Through this pin a spring balancer pulls on a robot's arm, with 10.5 to 23 kN, while the arm swings through 136°. Measured inward from the clevis's outer face, the first lug is 59 mm thick, the gap 28 mm and the second lug 30 mm, all bored 30 mm. A rod end's ball, 25 mm in bore and 20 mm wide, is centred 73 mm in. A loose sleeve, 25 mm inside and 30 mm outside, fills the second lug and reaches the ball. The ball must be clamped so that it turns only in its own lined race. The pin goes in from the outer face, which has two M6 threads on a 45 mm circle; the inner face is free for a washer. 3,000 a year, in coolant mist.

The pin has to carry the pull and also grip the ball, and it can only enter from one side. That calls for two diameters.

- A 30 mm part, 63 mm long, fills the first lug and stands 4 mm into the gap, where its shoulder meets the ball.
- A 25 mm part carries ball and sleeve. It ends 1 mm short of the inner face, so an M8 screw and washer press on the sleeve and clamp the ball against the shoulder.
- A 60 × 6 mm flange with two screws keeps the pin from turning in the lugs.

With support taken 5 mm inside each lug, the moment is 11.5 kN × 14 mm = 161 N m. On 25 mm that is 105 MPa. 42CrMo4 bar bears this repeated load as sold, without heat treatment. The pin is turned, and its seats are ground to slide in with 0.02 mm of play.

The model, in OpenSCAD:

```openscad
// Eye pin. Its end screw clamps the rod end's ball between collar and sleeve, and its flange keeps it from turning

$fn = 96;
eps = 0.01;

lead_in = 0.5;
slip = 0.04;  // shaft under hole
pitch = 1.25;  // M8
clearance = 6.6;  // M6
balancer_y = -189;

eye_pin = 25;
eye_collar = 30;
eye_flange = 60;
eye_t = 6;
eye_circle = 45;
eye_ball = 20;
eye_outer = -262;
eye_inner = -145;

length = eye_inner - eye_outer - 1;
shoulder = eye_outer - balancer_y + eye_ball / 2;

function tap_drill(m, pitch) = round(10 * (m - pitch)) / 10;

// A blind thread with the tap drill's hole under it, going up from z = 0.
module tapped(m, depth, pitch) {
    bottom = depth + ceil(2.5 * pitch);
    translate([0, 0, -eps]) {
        cylinder(d = m, h = depth + eps);
        cylinder(d = tap_drill(m, pitch), h = bottom + eps);
    }
}

// The round piece, with a lead-in on each square outer corner.
module body() {
    pin_r = (eye_pin - slip / 2) / 2;
    collar_r = (eye_collar - slip / 2) / 2;
    flange_r = eye_flange / 2;

    rotate_extrude()
        polygon([
            [0, -length],
            [pin_r - lead_in, -length],
            [pin_r, -length + lead_in],
            [pin_r, shoulder],
            [collar_r - lead_in, shoulder],
            [collar_r, shoulder + lead_in],
            [collar_r, 0],
            [flange_r - lead_in, 0],
            [flange_r, lead_in],
            [flange_r, eye_t - lead_in],
            [flange_r - lead_in, eye_t],
            [0, eye_t]
        ]);
}

difference() {
    body();

    translate([0, 0, -length])
        tapped(8, 19, pitch);

    for (side = [-1, 1])
        translate([0, side * eye_circle / 2, -eps])
            cylinder(d = clearance, h = eye_t + 2 * eps);
}
```
